Two of these carry the hand-turned setting rod of a film slitter, 80 a year in all. The rod is 19.95 mm in diameter and runs parallel to a steel side plate, with its axis 28 mm from the plate's face. For each one the plate has two M8 threads, 38 mm either side of the rod's axis. The rod is turned by hand only. At one of the two places, 32 mm collars on the rod run against both sides of your part and pass on a thrust of about 100 N. At the other, an M10 clamp lever, entering from the side away from the plate, must lock the rod. Make one part that does both jobs. It stays in sight, indoors.

Hand speed and 100 N ask little of a bearing, so the rod can run directly in the block. I use 6061-T6 aluminium, black anodised.

The block is 20 mm thick with a 20 mm bore, whose centre stands 28 mm above the foot. The body round the bore has a 22 mm radius, so its flat sides more than cover the 32 mm collars.

The foot is 100 mm long and 12 mm thick, with two 9 mm holes 76 mm apart. An M8 head is 13 mm wide, so it clears the body by 9.5 mm and a key goes straight in.

Opposite the foot, an M10 hole runs through the 12 mm wall into the bore. The clamp lever presses the rod there. Both blocks have the hole, though only one uses it, so there is a single part to make and no wrong one to fit.

The model, in FreeCAD:

```python
"""Rod block. Drawn about the rod, with its foot toward -x."""

import FreeCAD as App
import Part
from FreeCAD import Vector

SIDES = (-1, 1)
CLEAR = {6: 6.6, 8: 9, 10: 11, 12: 13.5}
INNER = 750
ROD_X = 722
ROD_D = 20
BLOCK_T = 20
BLOCK_BOLTS = 76
BLOCK_FOOT = 12

height = INNER - ROD_X
foot_y = BLOCK_BOLTS / 2 + 12

arc = Part.Arc(Vector(0, -22, 0), Vector(22, 0, 0), Vector(0, 22, 0)).toShape()
sides = Part.makePolygon([
    Vector(0, 22, 0),
    Vector(BLOCK_FOOT - height, 22, 0),
    Vector(BLOCK_FOOT - height, foot_y, 0),
    Vector(-height, foot_y, 0),
    Vector(-height, -foot_y, 0),
    Vector(BLOCK_FOOT - height, -foot_y, 0),
    Vector(BLOCK_FOOT - height, -22, 0),
    Vector(0, -22, 0),
])
block = Part.Face(Part.Wire([arc] + sides.Edges)).extrude(Vector(0, 0, BLOCK_T))
rod_hole = Part.makeCylinder(ROD_D / 2, BLOCK_T)

bolt_holes = [
    Part.makeCylinder(
        CLEAR[8] / 2,
        BLOCK_FOOT,
        Vector(-height, s * BLOCK_BOLTS / 2, BLOCK_T / 2),
        Vector(1, 0, 0),
    )
    for s in SIDES
]
clamp_hole = Part.makeCylinder(10 / 2, height, Vector(0, 0, BLOCK_T / 2), Vector(1, 0, 0))

result = block.cut(rod_hole)
for hole in bolt_holes:
    result = result.cut(hole)
result = result.cut(clamp_hole)
Part.show(result)
```
